This hub joins two folding blades to a drone's motor. Heights are from the motor's top face.

The motor offers a 30 mm round seat, four M3 threads on an 11.5 mm radius, and a 10.03 mm shaft end that stands 2 mm proud, with an M3 thread on its axis. Cooling air leaves round that seat, just below height 0, and needs its way out.

Each blade turns on a steel bush, 8 mm across and 12 mm long, 20 mm from the shaft. An M4 bolt clamps the bush between the hub and a plate above. Washers, blade root and springs fill 11.2 mm between hub and plate; the root is 8 mm thick, 20 mm across, and starts 1 mm above the hub; the blade leaves it 18 mm wide.

Loads: 100 N of lift, 2.7 N m, and 1.4 kN outward per blade at 6,200 rpm. Blades flung back must stop before they swing right round. Exposed to spray. 6,000 a year.

The blades' pull governs. Hub and top plate share it, and the hub, being nearer, takes about 0.83 kN. The 12 mm bush in an 11.2 mm gap leaves 0.8 mm to sink into the hub, so each pivot has a seat of that depth. The pressure there is 830 / (8 x 0.8) = 130 MPa, which 7075 bears with a wide margin.

The hub is a disc, 55 mm across and 6 mm thick, turned from bar so that it runs true. Screw holes and pivots follow on the mill, then it is anodised. Below each seat 5.2 mm is left for the M4 thread.

Its underside is flat and stays at height 0, so air can leave all round the 30 mm seat. A 10.1 mm recess centres it on the shaft.

The four M3 heads are sunk 3 mm, flush, so the blades pass over them. A 9 mm post in the middle stops each blade 138 degrees from straight, and the centre screw goes down through it.

The part in build123d (millimetres):

```python
"""Propeller hub. The motor's top face, height 0, lies at z = 52."""

import math
from build123d import *

CLEAR = {3: 3.4, 4: 4.5, 5: 5.5}
BEARING_BORE = 10
BELL_TOP = 52
HUB_D, HUB_TOP, HUB_POST_D, HUB_SCREW_R, HUB_SINK = 55, 58, 9, 11.5, 3
SHAFT_TOP = 54
PIVOT_R = 20
PIVOT_D = 8
ROOT_T = 8
WASHER_T = 1
BUSH_L, SPRING_GAP = 12, 1.2  # each blade turns on a bush that its bolt clamps; two disc springs, 1.8 high when free, press with 140 N for 0.15 N m of friction
LINK_Z = HUB_TOP + 2 * WASHER_T + ROOT_T + SPRING_GAP
HUB_POST_TOP = HUB_TOP + 6.5


def polar(r, angle, z=0):
    return Vector(r * math.cos(math.radians(angle)), r * math.sin(math.radians(angle)), z)


def half_section(profile, axis="Z"):
    """The face of a turned piece, from (radius, length) points."""
    return Face(Wire.make_polygon([(r, 0, s) if axis == "Z" else (s, 0, r) for r, s in profile]))


HUB_SPOTS = [polar(HUB_SCREW_R, 90 * k) for k in range(4)]
STUB = BEARING_BORE / 2 + 0.015
HUB_OUTSIDE = [(HUB_D / 2, BELL_TOP), (HUB_D / 2, HUB_TOP - 0.5), (HUB_D / 2 - 0.5, HUB_TOP), (HUB_POST_D / 2, HUB_TOP), (HUB_POST_D / 2, HUB_POST_TOP)]
HUB_INSIDE = [(STUB + 0.44, BELL_TOP), (STUB + 0.035, BELL_TOP + 0.4), (STUB + 0.035, SHAFT_TOP + 0.5), (CLEAR[3] / 2, SHAFT_TOP + 0.5), (CLEAR[3] / 2, HUB_POST_TOP)]
PIVOT_SINK = HUB_TOP + BUSH_L - LINK_Z

with BuildPart() as hub:
    revolve(half_section(HUB_OUTSIDE + HUB_INSIDE[::-1]), Axis.Z)
    with Locations((0, 0, HUB_TOP)):
        with Locations(*HUB_SPOTS):
            CounterBoreHole(CLEAR[3] / 2, 3, HUB_SINK, 8)
        with GridLocations(2 * PIVOT_R, 0, 2, 1):  # M4, with a seat for the blade's bush
            CounterBoreHole(2, PIVOT_D / 2 + 0.025, PIVOT_SINK, 8)

result = hub.part
```
